The fixed foot of a floor-mounted robot arm; 955 kg turns on a reducer on top of it. Datum: floor level on the vertical axis, x forward.
- Reducer: face at z 262, Ø330, entering 5 mm. Eighteen M16 screws from below, in clusters at 0, 120 and 240°: two on radius 110, four on 140, 34 mm apart. Dowel Ø8 at radius 140, −60°.
- Cable sleeve Ø100, pressed in on the axis. Oil collecting round it must drain outside.
- Clamped stop ring: bore 442, 40 high, underside at z 274. Turning parts: reducer case Ø370 from z 270, its screw heads at radius 195 to 213 from z 321, a pin at radius 270 to 310 from z 297, the rest from z 325.
- Floor: eight M24 anchors, 420 out and ±90 across on the four diagonals.
- Rear connector plate at x −425: opening 280 × 206 round z 165; six M6 at y 156, −11, −156, z 24 and 278.
- M20 lifting eyes; M8 cable clamp at x −328, y −46; M5 screw for the cabinet's earth lead at x −390, y 120, z 290; zeroing pin Ø6 into the side at y 207, z 247.
- Tilt 21 kN m; twist 21 kN m.
- 300 a year.

The load comes down from a 330 mm face to anchors 420 mm out, so a cone is the direct path. I make it hollow, with walls of about 20 mm, in sand-cast ductile iron. One large core leaves through the open underside, and the connector housing is cast on at the rear.

The 21 kN m of tilt over 0.84 m between opposite feet puts 25 kN on two anchors, 12.5 kN each. The feet are 35 mm thick. Only a 100 × 240 mm pad under each is machined, and the rest stands 4 mm clear, so the base sits on four known places.

The deck is 28 mm thick and milled below for the screw heads. The dowel gets a radial slot, because the recess already centres the reducer. A 3 mm sump round the sleeve leads through a drilled gallery to an M16 plug on the outside. The top ring is milled to 441.96 for the stop ring, with a shoulder under it, and ends at z 318, 3 mm below the screw heads that turn over it. A pocket is sunk in the front of the cone.

The model, in CadQuery:

```python
"""Base."""

import math
import cadquery as cq


def polar(radius, angle):
    return radius * math.cos(math.radians(angle)), radius * math.sin(math.radians(angle))


def circle(radius, count, start=0):
    return [polar(radius, start + 360 * k / count) for k in range(count)]


def arcs(radius, count, step, middles):
    """Groups of evenly spaced spots on one circle."""
    return [polar(radius, middle + step * (k - (count - 1) / 2)) for middle in middles for k in range(count)]


def clusters(inner, outer, pitch, count):
    """Three clusters of screws in two rows, one over each post of a reducer's carrier."""
    return [spot for radius, row in ((inner, count - 2), (outer, count)) for spot in arcs(radius, row, math.degrees(pitch / radius), (0, 120, 240))]


STOCK = 3  # machining stock on castings
DRAFT = 1
LEAD_IN = 1  # chamfer at the mouth of every seat
EDGE_BREAK = 0.5  # chamfer on the cut edges that a hand meets
PLAY = 0.04
SQUEEZE = 0.5  # seals are drawn free, so far into what they press on
OIL_CORD, OIL_GROOVE = 2, 3  # O-rings of the gear rooms: cord, and the groove's width
COARSE = {5: 0.8, 6: 1, 8: 1.25, 20: 2.5}
CLAMP_HOLE = 9  # takes the screws that hold a large casting on the machine's table
DOWEL_D, DOWEL_OUT = 8, 8  # clocks each output flange
DOWEL_SLOT = 10  # length of the slot for a dowel that only clocks what a pilot or a first dowel locates
ZERO_PIN, ZERO_DEPTH = 6, 8  # an axis is zeroed, as drawn, where a gauge enters two reamed holes, one on each side of its joint
EYE_BOLT = (20, 30)  # DIN 580: thread, and the length of the shank
SLEEVE_SEAL_D = 100
CARRIER_D, CARRIER_HOLE = 330, 17.5
CARRIER_SPOTS = clusters(110, 140, 34, 4)
CARRIER_DOWEL = (140, -60)  # radius, angle
FOOT_T, FOOT_RELIEF, BASE_PLATE_R = 35, 4, 350
FOOT = [(250, -178), (418, -186, 20), (510, -58, 60), (518, 0), (510, 58, 60), (418, 186, 20), (250, 178)]  # along a diagonal
FOOT_ANGLES = (45, 135, 225, 315)
FOOT_PAD_AT, FOOT_PAD = 420, (110, 250)  # machined sole
ANCHORS, ANCHOR_D, PIN_AT = [(420, -90), (420, 90)], 25, 495  # M24 anchor bolts, and how far out each foot's clamp hole lies
DECK_Z, DECK_UNDER, BASE_TOP = 262, 234, 318  # the deck that carries reducer 1
BASE_CONE = [(0, 30), (346, 30), (346, 36), (327, 37, 20), (207, 236, 12), (207, 258, 6), (226, 264, 4), (225, BASE_TOP + STOCK), (200, BASE_TOP + STOCK), (196, DECK_Z + 5, 6), (0, DECK_Z + 5)]
BASE_ROOM = [(0, -20), (308, -20), (308, 30, 20), (187, DECK_UNDER - STOCK, 8), (0, DECK_UNDER - STOCK)]
BASE_WALL = 18
SUMP, DRAIN, DRAIN_AT = (144, 3), (16, 1.5), (64, 207, 60, 246)  # a gallery in the deck leads from the sump to a plug outside: from and to radius, angle, height
STOP_RING_D = 442
STOP_RING_Z = 274
ZERO_1_Z = 247
NICHE_X, NICHE_Z, NICHE_W = 192, 92, 160  # the pocket in the front of the cone
DUCT_X, DUCT_W = -425, 352  # connector housing
DUCT_SIDE = [(DUCT_X, 0), (-150, 0), (-150, 145), (-312, 290, 20), (DUCT_X, 290)]
DUCT_ROOM = [(DUCT_X + 16, 22), (-150, 22), (-150, 122), (-320, 274, 10), (DUCT_X + 16, 274)]
DUCT_WINDOW = (280, 206)
DUCT_PLATE_Z = 165
PLATE_T = 5
DUCT_SPOTS = [(x, y) for x in (-156, 11, 156) for y in (-141, 113)]
BASE_EARTH = (-390, 120, DUCT_SIDE[-1][1])
CLIP_STUD_D = 8
BASE_CLIP_AT = (-328, -46)


def outline(work, points):
    """Draws a closed line through (x, y) or (x, y, corner radius)."""
    for k, (x, y, *radius) in enumerate(points):
        step = work.lineTo if k else work.moveTo
        if not radius:
            work = step(x, y)
            continue
        r = radius[0]
        corner = cq.Vector(x, y)
        back = (cq.Vector(*points[k - 1][:2]) - corner).normalized()
        ahead = (cq.Vector(*points[(k + 1) % len(points)][:2]) - corner).normalized()
        half = back.getAngle(ahead) / 2
        start = corner + back * (r / math.tan(half))
        middle = corner + (back + ahead).normalized() * (r / math.sin(half) - r)
        end = corner + ahead * (r / math.tan(half))
        work = step(start.x, start.y).threePointArc((middle.x, middle.y), (end.x, end.y))
    return work.close()


def rounded(width, height, radius, x=0, y=0):
    return [(x + a * width / 2, y + b * height / 2, radius) for a, b in ((-1, -1), (1, -1), (1, 1), (-1, 1))]


def level(z):
    return cq.Workplane("XY").workplane(offset=z)


def turned(points):
    """Revolves (radius, height) about z."""
    return outline(cq.Workplane("XZ"), points).revolve(360, (0, 0, 0), (0, 1, 0))


def around(shape, angle):
    return shape.rotate((0, 0, 0), (0, 0, 1), angle)


def drill(d, depth, tap=0, thread=0, deburred=False):
    """The body of a hole that goes down from the origin."""
    r, widest = d / 2, (tap or d) / 2
    points = [(0, 0)]
    points += [(widest + EDGE_BREAK, 0), (widest, -EDGE_BREAK)] if deburred else [(widest, 0)]
    if tap:
        points += [(widest, -thread), (r, -thread)]
    return turned(points + [(r, -depth), (0, -depth - 0.6 * r)]).val()


def tapped(size, engaged, pitch=0, depth=0, deburred=False):
    """Tapped 1.5 pitches past the screw's tip, and drilled 2 further."""
    lead = pitch or COARSE[size]
    thread = math.ceil(engaged + 1.5 * lead)
    return drill(round(size - lead + 0.01, 1), depth or math.ceil(thread + 2 * lead), size, thread, deburred)


def site(x, y, z, normal=(0, 0, 1)):
    """A place whose own z is the given axis."""
    return cq.Location(cq.Plane(origin=(x, y, z), normal=normal))


# connector housing
duct = (
    level(FOOT_RELIEF)
    .center(-290, 0)
    .rect(400, DUCT_W)
    .extrude(300 - FOOT_RELIEF, taper=DRAFT)
    .intersect(outline(cq.Workplane("XZ"), DUCT_SIDE).extrude(200, both=True))
)
duct = duct.edges().filter(lambda e: abs(e.Center().y) > 160 and e.Center().z > 200).fillet(8)

# plate with four feet
plate = level(FOOT_RELIEF).transformed(rotate=(0, 0, FOOT_ANGLES[0])).circle(BASE_PLATE_R).extrude(-1)
foot = outline(level(FOOT_RELIEF), FOOT).extrude(-1)
for angle in FOOT_ANGLES:
    plate = plate.union(around(foot, angle))
base = (
    plate.edges("|Z")
    .filter(lambda e: abs(math.hypot(e.Center().x, e.Center().y) - BASE_PLATE_R) < 1)
    .fillet(40)
    .faces(">Z")
    .wires()
    .toPending()
    .extrude(FOOT_T - FOOT_RELIEF, combine=False, taper=2)
)
pad = outline(level(FOOT_RELIEF), rounded(FOOT_PAD[0] - 10, FOOT_PAD[1] - 10, 20, FOOT_PAD_AT)).extrude(-FOOT_RELIEF, taper=5)
for angle in FOOT_ANGLES:
    base = base.union(around(pad, angle))

base = (
    base.union(turned(BASE_CONE))
    .union(duct)
    .cut(outline(level(NICHE_Z), rounded(300, NICHE_W, 10, NICHE_X + 150)).extrude(240 - NICHE_Z))
)

# rooms inside the casting
niche_walls = outline(
    level(NICHE_Z - BASE_WALL), rounded(300, NICHE_W + 2 * BASE_WALL, 24, NICHE_X - BASE_WALL + 150)
).extrude(240 - NICHE_Z + BASE_WALL)
window = outline(
    cq.Workplane("YZ").workplane(offset=DUCT_X - 20), rounded(*DUCT_WINDOW, 20, 0, DUCT_PLATE_Z)
).extrude(50)
rooms = (
    turned(BASE_ROOM)
    .cut(niche_walls)
    .union(level(200).circle(SLEEVE_SEAL_D / 2 - STOCK).extrude(DECK_Z + 40 - 200))
    .union(outline(cq.Workplane("XZ"), DUCT_ROOM).extrude(DUCT_W / 2 - 20, both=True))
    .union(window)
)
base = base.cut(rooms)

# screw seats under the deck
base = base.cut(level(DECK_UNDER - STOCK).circle(316 / 2).extrude(STOCK))

# top ring and stop ring's seat
ring_r = (STOP_RING_D - PLAY) / 2
base = base.cut(
    turned(
        [
            (0, BASE_TOP),
            (ring_r - LEAD_IN, BASE_TOP),
            (ring_r, BASE_TOP - LEAD_IN),
            (ring_r, STOP_RING_Z),
            (228, STOP_RING_Z),
            (228, BASE_TOP + STOCK + 1),
            (0, BASE_TOP + STOCK + 1),
        ]
    )
)

# sleeve bore, sump and carrier seat
bore_r, sump_r, seat_r = SLEEVE_SEAL_D / 2, SUMP[0] / 2, CARRIER_D / 2
sump_z = DECK_Z - SUMP[1]
base = base.cut(
    turned(
        [
            (0, DECK_UNDER - STOCK - 1),
            (bore_r, DECK_UNDER - STOCK - 1),
            (bore_r, sump_z - LEAD_IN),
            (bore_r + LEAD_IN, sump_z),
            (sump_r, sump_z),
            (sump_r, DECK_Z),
            (seat_r, DECK_Z),
            (seat_r, DECK_Z + 5 - LEAD_IN),
            (seat_r + LEAD_IN, DECK_Z + 5),
            (0, DECK_Z + 5),
        ]
    )
)

# O-ring groove
base = base.cut(
    level(DECK_Z)
    .circle((170 + OIL_CORD + OIL_GROOVE) / 2)
    .circle((170 + OIL_CORD - OIL_GROOVE) / 2)
    .extrude(SQUEEZE - OIL_CORD)
)

# A large carrier's dowel stands far from the middle, so it takes a radial slot
dowel_slot = level(DECK_Z).center(CARRIER_DOWEL[0], 0).slot2D(DOWEL_SLOT, DOWEL_D).extrude(-DOWEL_OUT - 2)
base = base.cut(around(dowel_slot, CARRIER_DOWEL[1]))

# holes
FEET = [cq.Location((0, 0, 0), (0, 0, 1), angle) for angle in FOOT_ANGLES]
duct_top = DUCT_SIDE[-1][1]
drain_x, drain_y = polar(DRAIN_AT[1] + 1, DRAIN_AT[2])
HOLES = [
    (drill(CLAMP_HOLE, 42), [site(x, y, DECK_Z + 5) for x, y in circle(176, 4, 45)]),
    (drill(CLAMP_HOLE, 42, deburred=True), [foot * site(PIN_AT, 0, FOOT_T) for foot in FEET]),
    (drill(CARRIER_HOLE, DECK_Z - DECK_UNDER + 1), [site(x, y, DECK_Z) for x, y in CARRIER_SPOTS]),
    (drill(ANCHOR_D, FOOT_T + 1, deburred=True), [foot * site(x, y, FOOT_T) for foot in FEET for x, y in ANCHORS]),
    (tapped(6, 16 - PLATE_T), [site(DUCT_X, -x, DUCT_PLATE_Z + y, (-1, 0, 0)) for x, y in DUCT_SPOTS]),
    (tapped(5, 6), [site(*BASE_EARTH)]),
    (tapped(CLIP_STUD_D, duct_top - DUCT_ROOM[-1][1] + 1), [site(*BASE_CLIP_AT, duct_top)]),
    (
        tapped(DRAIN[0], 11, DRAIN[1], DRAIN_AT[1] - DRAIN_AT[0] + 4),
        [site(drain_x, drain_y, DRAIN_AT[3], (*polar(1, DRAIN_AT[2]), 0))],
    ),
    (drill(10, 10), [site(*polar(DRAIN_AT[0], DRAIN_AT[2]), sump_z)]),
    (tapped(*EYE_BOLT, deburred=True), [foot * site(FOOT_PAD_AT, 0, FOOT_T) for foot in FEET]),  # the folded robot is lifted by its feet
    (drill(ZERO_PIN, ZERO_DEPTH), [site(0, DRAIN_AT[1], ZERO_1_Z, (0, 1, 0))]),
]
cutters = [body.moved(place) for body, places in HOLES for place in places]

result = base.cut(cq.Workplane("XY").newObject(cutters))
```
